Two belt drives run on the outside of a robot's wrist, one on each side. Each needs a cover against dust and knocks, and one design must fit both sides.

Take the front pulley's axis as datum, with X running back. The second pulley is at X 168 on one side and X 120 on the other. Pulleys are 32 mm across and end 15 mm above the cover's seat. The seat is the top of a flat gasket, with a half-round front of 47 mm radius, ending at X 203. The recess inside it has a 37.5 mm radius and ends at X 194. M4 threads, 12 in all, lie at X 0, 58, 116 and 174, each 42 mm either side; at X 198, 22 mm either side; and in front on the 42 mm radius, 25° either side. A coiled cable hangs 28 mm above the seat. 600 a year.

The cover has to be the same seen from either side, so everything is symmetrical about the line of the pulleys, and the room inside runs the full length. It then doesn't matter where the second pulley sits.

It is a shallow A356 shell, sand-cast on a core. It stands 22 mm high with a 4 mm top, which leaves 3 mm above the pulleys and 6 mm below the cable. Above a 7 mm rim the sides lean in from the 47 mm radius to 34 mm, so there is no sharp shoulder to catch and the pattern draws easily. At the back they lean in by the same 13 mm, so the top ends at X 190 and the room under it at X 186. A top that ended at X 185 would leave only 2.4 mm of wall along that edge, too thin to fill reliably in sand; at X 190 it has the full 4 mm.

The twelve screws go down through the sloping sides to flat seats 5 mm above the face. The seats are 7.5 mm wide, just enough for a 7 mm head, and leave about 2.5 mm of wall to the inside. Only the rim is faced and the holes drilled and counterbored; the rest stays as cast.

The model, in CadQuery:

```python
"""Wrist cover. The origin is on the front pulley's axis, at the seat. X runs forward here, so the brief's X 168 is x = -168."""

import math
import cadquery as cq

CLEAR = {3: 3.4, 4: 4.5, 5: 5.5, 6: 6.6, 8: 9, 16: 18}
DRAFT, STOCK = 1.2, 2.5  # of the sand castings


def polar(r, angle, centre=(0, 0)):
    return centre[0] + r * math.cos(math.radians(angle)), centre[1] + r * math.sin(math.radians(angle))


def grid(us, vs):
    return [(u, v) for u in us for v in vs]


FORE_L = 700
NECK_END = 497
FORK_REAR = NECK_END - FORE_L
RECESS_R = 37.5
RECESS_REAR = -194
COVER_R, COVER_H, COVER_RIM, COVER_FLAT, COVER_WALL, COVER_SEAT, COVER_SCREW_R = 47, 22, 7, 34, 4, 5, 42
COVER_SPOTS = grid((-174, -116, -58, 0), (-COVER_SCREW_R, COVER_SCREW_R)) + grid((-198,), (-22, 22)) + [polar(COVER_SCREW_R, a) for a in (-25, 25)]


def bullet(r, rear, corner, z):
    """A band from x = rear that ends in a half circle about the origin."""
    return (
        cq.Workplane("XY", origin=(0, 0, z))
        .moveTo(0, r)
        .lineTo(rear + corner, r)
        .tangentArcPoint((rear, r - corner), relative=False)
        .lineTo(rear, corner - r)
        .tangentArcPoint((rear + corner, -r), relative=False)
        .lineTo(0, -r)
        .threePointArc((r, 0), (0, r))
        .close()
    )


def cover_casting():
    """Side cover of the wrist, with its rim on z = 0."""
    rim = bullet(COVER_R, FORK_REAR, 8, -STOCK).extrude(STOCK + COVER_RIM, taper=DRAFT)
    top = bullet(COVER_FLAT, FORK_REAR + COVER_R - COVER_FLAT, 6, COVER_H)
    crown = cq.Solid.makeLoft([rim.faces(">Z").val().outerWire(), top.val()], True)
    return rim.union(cq.Workplane(obj=crown))


def cover_room():
    inner = RECESS_R - 1
    sections = [
        bullet(inner, RECESS_REAR + 1, 8, -STOCK),
        bullet(inner - 1, RECESS_REAR + 3, 8, COVER_RIM),
        bullet(COVER_FLAT - 4, FORK_REAR + COVER_R - COVER_FLAT + 4, 6, COVER_H - COVER_WALL),
    ]
    return cq.Workplane(obj=cq.Solid.makeLoft([s.val() for s in sections], True))


below = cq.Workplane("XY", origin=(0, 0, -10)).box(600, 200, 10, centered=(True, True, False))

cover = (
    cover_casting()
    .cut(cover_room())
    .cut(below)
    .copyWorkplane(cq.Workplane("XY", origin=(0, 0, COVER_H)))
    .pushPoints(COVER_SPOTS)
    .cboreHole(CLEAR[4], 7.5, COVER_H - COVER_SEAT)
)

result = cover
```
